Water at 200 bar and 14 L/min runs through this tube to the nozzle of a cleaning drone. Compression fittings for 12 mm tube grip both ends, each over 16 mm: a hose swivel at the rear and a nozzle socket in front, whose nozzle ends 44 mm past the tube. Counted from the tube's rear end, the rotors' discs reach 1,103 mm forward, and with the tube level the nozzle's tip must stand at least 400 mm beyond them. A stiff carbon spar carries the tube in three bushes bored 12.2 mm, so it need not bear bending. One goes into each of 100 drones a year.

Pressure sets the wall. With a bore of 9 mm, the stress at the inner surface is 20 x (36 + 20.25) / (36 - 20.25) = 71 MPa, about a third of the yield of soft 304. A wall of 1.5 mm is therefore ample, and also gives the ferrules metal to bite into. The water runs at 3.7 m/s, which costs little pressure over so short a length.

Stainless steel needs no coating inside, where none would last. The tube is seamless, sawn to length and passivated, and has no holes or threads: the fittings grip its plain outside.

The length is 1,500 mm. With the nozzle's 44 mm, the tip stands 441 mm ahead of the discs.

The part in OpenSCAD (millimetres):

```openscad
// Lance tube.

$fn = 96;

LANCE_D = 12;
LANCE_WALL = 1.5;
LANCE_L = 1500;
eps = 0.01;

// Cylinder along +x, starting at the origin
module rod(d, length) {
    rotate([0, 90, 0])
        cylinder(d = d, h = length);
}

difference() {
    rod(LANCE_D, LANCE_L);
    translate([-eps, 0, 0])
        rod(LANCE_D - 2 * LANCE_WALL, LANCE_L + 2 * eps);
}
```
